The front handle of a jack plane is a grip for the palm and fingers of one hand, pressed down with 100 N while the other hand pushes the plane. It stands on a flat iron pad 30 mm across, our datum, from whose middle a boss 11.5 mm in diameter rises 7 mm, with a 2 mm fillet at its root; a 5.5 mm rod continues upwards to 53.8 mm and must enter 7 mm into a nut 11 mm in diameter and 16 mm long, sunk in the handle's top. Needed are 3,000 a year, for dry workshops.

A palm wants a broad round top, and fingers want a waist under it. The knob is 62 mm high, swells to about 43 mm and narrows to 22 mm. It is turned from rosewood with the grain along its axis, so the waist doesn't split across, and then varnished.

The rod's end and its 7 mm in the nut put the nut's shoulder 46.8 mm above the pad. With the top at 62 mm, the nut stands out by 0.8 mm. Its bore is 11.5 mm wide, and the rod's hole 6.5 mm, which leaves over 7 mm of wood around the waist.

A socket 16 mm wide and 8 mm deep clears the boss and its fillet, so that the foot rests on the pad and not on the boss. The ring around it has about 500 mm², and 100 N presses on it with only 0.2 MPa.

The model, in FreeCAD:

```python
"""Knob."""

import math

import FreeCAD as App
import Part
from FreeCAD import Vector

PAD = 8
BOSS_D = 11.5
BOSS_TOP = 15
ROD_HOLE = 6.5
SOCKET_PLAY = 4.5
KNOB_H, KNOB_SIDE = 62, [(15, 0), (15.8, 0.8), (15.8, 6.5, 3), (10.8, 10, 5), (11.2, 20.5, 20), (23, 41.5, 20), (17, 60, 17)]
NUT_DOME = 0.8
NUT_BORE = 11.5
NUT_L = 16
KNOB_NUT_Z = PAD + KNOB_H + NUT_DOME - NUT_L


def outline(corners):
    """A polygon whose corners (x, y, radius) are rounded."""
    points = [Vector(c[0], 0, c[1]) for c in corners]
    pieces = []
    for i, c in enumerate(corners):
        p = points[i]
        if len(c) < 3:
            pieces.append((p, p, None))
            continue
        r = c[2]
        back = (points[i - 1] - p).normalize()
        ahead = (points[(i + 1) % len(points)] - p).normalize()
        half = back.getAngle(ahead) / 2
        start = p + back * (r / math.tan(half))
        end = p + ahead * (r / math.tan(half))
        middle = p + (back + ahead).normalize() * (r / math.sin(half) - r)
        pieces.append((start, end, Part.Arc(start, middle, end).toShape()))

    edges = []
    for i, (start, end, arc) in enumerate(pieces):
        if arc:
            edges.append(arc)
        edges.append(Part.LineSegment(end, pieces[(i + 1) % len(pieces)][0]).toShape())
    return Part.Face(Part.Wire(edges))


def turned(corners):
    """A piece of revolution about z, from the corners (r, z) of its half section."""
    return outline(corners).revolve(Vector(0, 0, 0), Vector(0, 0, 1), 360)


socket, seat = (BOSS_D + SOCKET_PLAY) / 2, KNOB_NUT_Z - PAD

result = turned([(socket, 0), *KNOB_SIDE, (NUT_BORE / 2, KNOB_H), (NUT_BORE / 2, seat), (ROD_HOLE / 2, seat), (ROD_HOLE / 2, BOSS_TOP + 1 - PAD), (socket, BOSS_TOP + 1 - PAD)])
Part.show(result)
```
